Please design the pull rod of a spring balancer on a robot arm. It joins a piston inside a drum to a swivelling eye outside, and carries up to 32 kN in tension.

- Piston end: an M56 × 2 thread. The piston's top face is the stop. The hole below it is 34 mm deep, threaded for the first 28 mm.
- Eye end: the eye has an M45 × 2 male shank, 40 mm long, and a shoulder 532 mm from the piston's top face.
- Outside: the rod slides 243 mm through a 60 mm bronze guide and a rubber wiper, in the open air.
- Inside: a fixed 36 mm bar enters from the piston end by up to 360 mm. A close bush in the piston seals round it.

The piston carries a screw that locks its own thread; the eye's thread must not work loose either. 500 a year.

The bar decides the shape: the rod must be a tube. A 40 mm bore clears it by 2 mm all round, and the guide sets the outside at 59.92 mm, so the wall is 10 mm. The length is 532 + 28 = 560 mm, which ends 6 mm short of the hole's floor, so the rod seats on the top face.

It is turned from C45 and hard chromed against rust and wear in the guide. The weakest section is the relief behind the M56 thread, 53 over 40 mm: 32,000 / 950 mm² = 34 MPa, so plain carbon steel is enough.

At the eye end the bore opens to 45 mm for 50 mm, threaded for the shank. A radial M8 set screw, 18 mm from the end, locks it.

The bush would trap air above the entering bar. A 4 mm hole 45 mm from the piston end, just clear of the piston, lets it breathe.

The part in CadQuery (millimetres):

```python
"""Piston rod, standing on its piston end at z = 0. The piston's top face lies at z = 28."""

import cadquery as cq

ROD_D = 60
ROD_BORE = 40
ROD_L = 560
EYE_SET_SCREW = cq.Workplane("YZ", origin=(-ROD_D / 2, 0, ROD_L - 18)).circle(8 / 2).extrude(11)
ROD_VENT = cq.Workplane("YZ", origin=(ROD_D / 2, 0, 45)).circle(4 / 2).extrude(-12)

ROD = [
    (ROD_BORE / 2, 0),
    (26.5, 0),
    (28, 1.5),
    (28, 23),
    (26.5, 23),
    (26.5, 28),
    (29, 28),
    (ROD_D / 2 - 0.04, 30),
    (ROD_D / 2 - 0.04, ROD_L - 2),
    (29, ROD_L),
    (22.5, ROD_L),
    (22.5, ROD_L - 50),
    (ROD_BORE / 2, ROD_L - 50),
]

result = (
    cq.Workplane("XZ")
    .polyline(ROD)
    .close()
    .revolve(360, (0, 0, 0), (0, 1, 0))
    .cut(EYE_SET_SCREW)
    .cut(ROD_VENT)
)
```
